At the end of four of a drone's arms a red lamp shows the pilot which way the aircraft points, and this lens covers it and keeps water off its LED board. It sits in a round seat 44 mm across and 3.5 mm deep, on whose floor lies the board, 43.6 mm across and 1.6 mm thick; at the bottom of the seat's wall a pocket 1 mm deep is free for any small projection, and sealant fills the joint. The lamp must be seen from the side as well as from straight ahead, takes sun, chemical mist, a daily hosing and the odd knock in the van, and 800 lenses are needed a year.

Clear colour and resistance to knocks point to polycarbonate, tinted red and injection moulded. Plain polycarbonate yellows and turns brittle in the sun, so the grade must be UV-stabilised. Its weak spot is the mist: solvents in some crop sprays can craze it. The daily hosing helps, but the first moulded lenses must be tried with the sprays in use before the year's lot is made.

The rim is 43.8 mm across, 0.1 mm free all round in the seat. It stands on the board, so 3.5 - 1.6 = 1.9 mm of it lies inside the seat, enough to centre the lens and hold a ring of sealant.

Above that the lens stands well proud. A 6 mm skirt runs into a shallow dome, 20 mm high in all, so light leaves sideways as well as forward. The wall is about 2 mm throughout, which cools evenly and avoids sink marks in the visible face. The skirt has 2° of draft, and nothing undercuts, so a plain two-part tool releases it.

The gate goes at the foot of the rim, where its stub disappears into the seat's pocket. A gate on the dome's top would leave a mark in the middle of the light.

The model, in CadQuery:

```python
"""Red lens."""

from math import atan2, cos, radians, sin, tan
import cadquery as cq

LENS_D, LENS_H, LENS_SKIRT, LENS_WALL = 43.8, 20, 6, 2


def lens_dome(wall=0):
    r, top = LENS_D / 2 - wall, LENS_H - wall
    shoulder = r - LENS_SKIRT * tan(radians(2))
    rise = top - LENS_SKIRT
    dome_r = (shoulder**2 + rise**2) / (2 * rise)
    half = atan2(rise, shoulder)  # half the angle from the crown to the shoulder
    return (
        cq.Workplane("XZ")
        .moveTo(0, 0)
        .lineTo(r, 0)
        .lineTo(shoulder, LENS_SKIRT)
        .threePointArc(
            (dome_r * sin(half), top - dome_r * (1 - cos(half))), (0, top)
        )
        .close()
        .revolve(360, (0, 0), (0, 1))
    )


lens = lens_dome().cut(lens_dome(LENS_WALL))

result = lens
```
